- Carries the bowl's cradle below the beam of a counter balance, and leaves the bowl free to be lifted off with one hand.
- Datum: the centre of its top eye.
- Above: a hook of 2.5 mm wire, bent to an inner radius of 8.75 mm, passes through the eye.
- Below: the cradle's socket, a 6.1 mm through hole. Its lower end is 95.4 mm out and 203.1 mm down, and its axis leans 20° from plumb, inward going up. The socket is about 21 mm long, of cast steel; the joint is permanent.
- Bowl: 150 mm across at the rim and 50 mm deep, its bottom 213 mm plumb below the datum. It must not be touched.
- Load: about 13 N, plumb below the eye: 10 N of goods, the rest bowl, cradle and leg. The bowl should stay nearly level.
- 2,000 a year, for indoor use.

To keep the bowl reachable, a single leg runs down one side. It is S235 rod, 6 mm thick, bent in one plane and brazed into the socket.

A straight leg from the eye to the socket's lower end would cut about 1.6 mm into the bowl's rim. So the rod leaves the eye at 20° for 71 mm, cranks out at 66° for 28 mm, then runs down at 20° in line with the socket. It passes the rim with 2.4 mm to spare. The bends have a 12 mm radius, and the foot stands 1.5 mm out under the socket.

The top is flattened to 2.4 mm and pierced 4.5 mm for the wire hook.

Where the leg enters the socket the load acts on an 88 mm lever: 13 × 88 / 21.2 = 54 MPa. How far the bowl tilts as the loaded leg bends is to be tested.

The part in FreeCAD (millimetres):

```python
"""Stirrup. One cranked leg with an eye at the top."""

from math import cos, radians, sin, tan
import FreeCAD as App
import Part
from FreeCAD import Vector

STIRRUP_D, STIRRUP_R, SPLAY, CRANK_ANGLE = 6, 12, 20, 66
STEM_L, CRANK_L, LEG_L = 71, 28, 133
FLAT_L, FLAT_W, FLAT_T = 12, 1.96 * STIRRUP_D, 0.4 * STIRRUP_D
LUG_R, LUG_HOLE = 5, 4.5
LEG_OUT = 1.5
NECK_L = 1.2 * STIRRUP_D


def down(length, angle):
    """A step downward in a side view, leaning outward by the angle."""
    return Vector(length * sin(radians(angle)), 0, -length * cos(radians(angle)))


def bend(corner, before, after):
    """An arc that rounds a corner of the path between two leaning angles."""
    half = radians(abs(after - before)) / 2
    setback = STIRRUP_R * tan(half)
    start = corner - down(setback, before)
    end = corner + down(setback, after)
    inward = (start - corner) + (end - corner)
    inward.normalize()
    middle = corner + inward * (STIRRUP_R / cos(half) - STIRRUP_R)
    return Part.Arc(start, middle, end)


KNEE = down(STEM_L, SPLAY) + down(CRANK_L, CRANK_ANGLE)
FOOT = KNEE + down(LEG_L, SPLAY)

# Planes across the stem, facing up along it
lean = App.Rotation(Vector(0, 1, 0), -SPLAY)
stem = App.Placement(down(FLAT_L - LUG_R, SPLAY), lean)
round_again = App.Placement(down(FLAT_L - LUG_R + NECK_L, SPLAY), lean)

lug = Part.makeBox(FLAT_W, FLAT_T, FLAT_L, Vector(-FLAT_W / 2, -FLAT_T / 2, 0))
top_corners = [
    e for e in lug.Edges
    if e.CenterOfMass.z > 0.9 * FLAT_L and abs(e.CenterOfMass.x) > FLAT_W / 4
]
lug = lug.makeFillet(LUG_R, top_corners)
lug.Placement = stem

flat_section = Part.makePolygon([
    Vector(-FLAT_W / 2, -FLAT_T / 2, 0),
    Vector(FLAT_W / 2, -FLAT_T / 2, 0),
    Vector(FLAT_W / 2, FLAT_T / 2, 0),
    Vector(-FLAT_W / 2, FLAT_T / 2, 0),
    Vector(-FLAT_W / 2, -FLAT_T / 2, 0),
])
flat_section.Placement = stem
round_section = Part.Wire(Part.makeCircle(STIRRUP_D / 2))
round_section.Placement = round_again
neck = Part.makeLoft([flat_section, round_section], True)

# The round wire starts where the neck ends
upper_bend = bend(down(STEM_L, SPLAY), SPLAY, CRANK_ANGLE)
lower_bend = bend(KNEE, CRANK_ANGLE, SPLAY)
stirrup_path = Part.Wire([
    Part.LineSegment(round_again.Base, upper_bend.StartPoint).toShape(),
    upper_bend.toShape(),
    Part.LineSegment(upper_bend.EndPoint, lower_bend.StartPoint).toShape(),
    lower_bend.toShape(),
    Part.LineSegment(lower_bend.EndPoint, FOOT + down(LEG_OUT, SPLAY)).toShape(),
])
wire = stirrup_path.makePipeShell([round_section], True, False)

eye = Part.makeCylinder(LUG_HOLE / 2, 2 * FLAT_T, Vector(0, -FLAT_T, 0), Vector(0, 1, 0))

result = wire.fuse(neck).fuse(lug).cut(eye)
Part.show(result)
```
